This nut keeps a measuring instrument's vertical spindle from lifting out of its sleeve. Datum: the spindle's shoulder; distances run down from it.

- Spindle: steel, M18 × 1, threaded from 1.5 to its end at 5. The shoulder is 19.2 mm across.
- Sleeve: its end face, 26 to 33 mm across, lies 0.1 mm above the shoulder and must not rub in use.
- A 34 mm bore surrounds the nut.
- A laser holder hangs below on three M2 × 6 screws at radius 12 mm, 120° apart. Its 2 mm flange lies 1.2 mm under the spindle's end, against an O-ring.
- A jolt lifts the spindle with 130 N.
- 2,000 a year; it must come off for service.

Tightened against the spindle's shoulder, a flat-topped nut leaves exactly the 0.1 mm to the sleeve, with nothing to adjust. That only works if the top face is square to the thread, so both are turned in one chucking.

Brass runs on the steel thread without seizing and cuts quickly from bar. The nut is 5 mm thick, flush with the spindle's end. With 3.5 mm of thread engaged, 130 N is about 1 MPa of shear.

An outside diameter of 31 mm overlaps the sleeve's face by 2.5 mm all round and clears the surrounding bore by 1.5 mm. Three M2 threads go right through at radius 12 mm, and the holder's screws reach 2.8 mm into them. Between them lie two blind holes of 2.5 mm for a pin spanner, as the narrow bore leaves no room for a wrench round the outside.

The part in build123d (millimetres):

```python
"""Spindle nut. z runs up; the spindle's shoulder, on which the top face seats, lies at z = 54.9."""

import math
from build123d import *

COARSE = {2: 0.4, 2.5: 0.45, 3: 0.5, 4: 0.7, 5: 0.8, 6: 1}
UP = (0, 0, 1)
SLEEVE_Z = (55, 112)
PLUMMET_SCREW_R = 12


def polar(r, angle, z=0):
    return (r * math.cos(math.radians(angle)), r * math.sin(math.radians(angle)), z)


def toward(origin, z_dir):
    return Plane(origin, z_dir=z_dir).location


def outline(points, z=0):
    """A face through (x, y) or (x, y, corner radius)."""
    face = Face(Wire.make_polygon([(*p[:2], z) for p in points]))
    for x, y, r in (p for p in points if len(p) > 2 and p[2]):
        face = face.fillet_2d(r, [face.vertices().sort_by_distance((x, y, z))[0]])
    return face


def spun(profile):
    """A solid of revolution about z from (diameter, z) or (diameter, z, corner radius)."""
    return Solid.revolve(Plane.XZ * outline([(p[0] / 2, *p[1:]) for p in profile]), 360, Axis.Z)


def drilled(at, along, d, depth, **more):
    return dict(at=tuple(at), along=tuple(along), d=d, depth=depth, **more)


def tapped(at, along, d, deep, pitch=None, through=False):
    pitch = pitch or COARSE[d]
    deep += 2.2 * pitch * through
    return drilled(at, along, round(d - pitch, 2), round(deep + 2 * pitch, 2), tap=d, tap_depth=round(deep, 2), pitch=pitch)


def hole_shapes(holes):
    """Drilled holes with their points; threads stand at the major diameter."""
    shapes = []
    for hole in holes:
        d, depth = hole.get("ream", hole["d"]), hole["depth"]
        mouth = hole.get("tap", d)
        sink = hole.get("countersink", mouth)
        profile = [(0, -0.4), (sink, -0.4), *([(sink, 0), (mouth, (sink - mouth) / 2)] if sink > mouth else [])]
        profile += [(mouth, hole["tap_depth"]), (d, hole["tap_depth"])] if "tap" in hole else []
        shapes.append(toward(hole["at"], hole["along"]) * spun([*profile, (d, depth), (0, depth + 0.3 * d)]))
    return shapes


SPINDLE_NUT_Z = (SLEEVE_Z[0] - 5.1, SLEEVE_Z[0] - 0.1)
PLUMMET_SCREWS = [polar(PLUMMET_SCREW_R, a)[:2] for a in (90, 210, 330)]
SPINDLE_NUT_HOLES = [*(drilled((side * 12, 0, SPINDLE_NUT_Z[0]), UP, 2.5, 2.5) for side in (-1, 1)),
                     *(tapped((x, y, SPINDLE_NUT_Z[0]), UP, 2, SPINDLE_NUT_Z[1] - SPINDLE_NUT_Z[0], through=True) for x, y in PLUMMET_SCREWS)]

low, top = SPINDLE_NUT_Z
with BuildPart() as nut:
    add(spun([(18, low), (30, low), (31, low + 0.5), (31, top), (18, top)]))
    add(hole_shapes(SPINDLE_NUT_HOLES), mode=Mode.SUBTRACT)

result = nut.part
```
